Four of these a year join a rover's printed wheel to its driven axle. Measure along the axle from the wheel's middle plane, outboard positive.

- Axle: 15 mm across, ends at +23, M6 thread in its end. It holds a 5 × 5 × 25 mm round-ended key, centred on 0, that stands 2 mm out of the shaft.
- Inboard the hub bears on a ball bearing's inner ring, 20 mm bore and 23.8 mm across, whose face is at −20. The fixed housing round it ends at −18.
- Wheel: its face rests at −11 and it is 27 mm thick, with a 42.5 mm bore. Four M5 screws come from outside on a 56 mm circle.
- An M6 screw with a 20 mm washer pulls the hub inward.

Torque is 11 N m steadily and 25 N m at peak. The wheel carries up to 260 N. Sand gets everywhere.

Torque comes in by the key and leaves by four screws at 28 mm radius. At 25 N m the key pushes with 25 / 0.0075 = 3.3 kN on about 20 × 2 mm of keyway, which is 83 MPa. Aluminium 6061-T6 bears that, so steel would only add mass.

The hub is turned, since bore, boss and seats must run true together. The keyway is then broached through its whole length.

A 70 mm flange, 6 mm thick, backs the wheel and holds the M5 threads. It runs 1 mm from the housing, a gap that keeps out small stones but not sand, whose grains are mostly finer. So the bearing must have rubber seals of its own. From the flange a nose of 23.5 mm reaches the bearing's inner ring without touching the outer one. The 42 mm boss centres the wheel.

The outer end lies at +24, 1 mm past the axle. So the washer presses on the hub and clamps it to the bearing, instead of bottoming on the shaft.

CAD program (FreeCAD, mm):

```python
"""Wheel hub."""

from math import cos, radians, sin
import FreeCAD as App
import Part
from FreeCAD import Vector

LEAD_IN = 0.5
STAR_Z = (-11, 16)
HUB_D = 42
HUB_FLANGE_D = 70
HUB_TOP = 24
HUB_PCD = 56
HUB_SCREW_START = 30
AXLE_END_D = 15
AXLE_HEAD_D = 23.5
KEY_W = 5
KEYWAY_TO = 9.8
WHEEL_BEARINGS_Z = (-27, -51)
BLOCK_Z = (-68, -18)
Z = Vector(0, 0, 1)


def polar(r, angle):
    return r * cos(radians(angle)), r * sin(radians(angle))


def bolt_circle(count, diameter, start=0, centre=(0, 0)):
    return [(centre[0] + x, centre[1] + y) for x, y in (polar(diameter / 2, start + 360 * k / count) for k in range(count))]


def on_z(z, points):
    return [Vector(x, y, z) for x, y in points]


def drill(points, way, diameter, depth):
    return [Part.makeCylinder(diameter / 2, depth, point, way) for point in points]


def block(xs, ys, zs):
    return Part.makeBox(abs(xs[1] - xs[0]), abs(ys[1] - ys[0]), abs(zs[1] - zs[0]), Vector(min(xs), min(ys), min(zs)))


def both(half):
    return -half, half


def lathe(*profile):
    """Revolves a half section, given as (diameter, z), about z."""
    points = [Vector(d / 2, 0, z) for d, z in profile]
    return Part.Face(Part.makePolygon(points + points[:1])).revolve(Vector(0, 0, 0), Z, 360)


BEARINGS = {6202: (15, 21.4, 35, 11), 6804: (20, 23.8, 32, 7), 6805: (25, 28.8, 37, 7)}  # bore, inner ring, outside, width
HUB_HOLES = bolt_circle(4, HUB_PCD, HUB_SCREW_START)

nose, back, seat = WHEEL_BEARINGS_Z[0] + BEARINGS[6804][3], BLOCK_Z[1] + 1, STAR_Z[0]
hub = lathe((AXLE_END_D + 1, nose), (AXLE_HEAD_D, nose), (AXLE_HEAD_D, back), (HUB_FLANGE_D, back), (HUB_FLANGE_D, seat), (HUB_D, seat),
            (HUB_D, HUB_TOP - 1), (HUB_D - 2, HUB_TOP), (AXLE_END_D, HUB_TOP), (AXLE_END_D, nose + LEAD_IN))
hub = hub.cut(block((0, KEYWAY_TO), both(KEY_W / 2), (nose, HUB_TOP)))
hub = hub.cut(drill(on_z(seat, HUB_HOLES), -Z, 5, seat - back))

result = hub.removeSplitter()
Part.show(result)
```
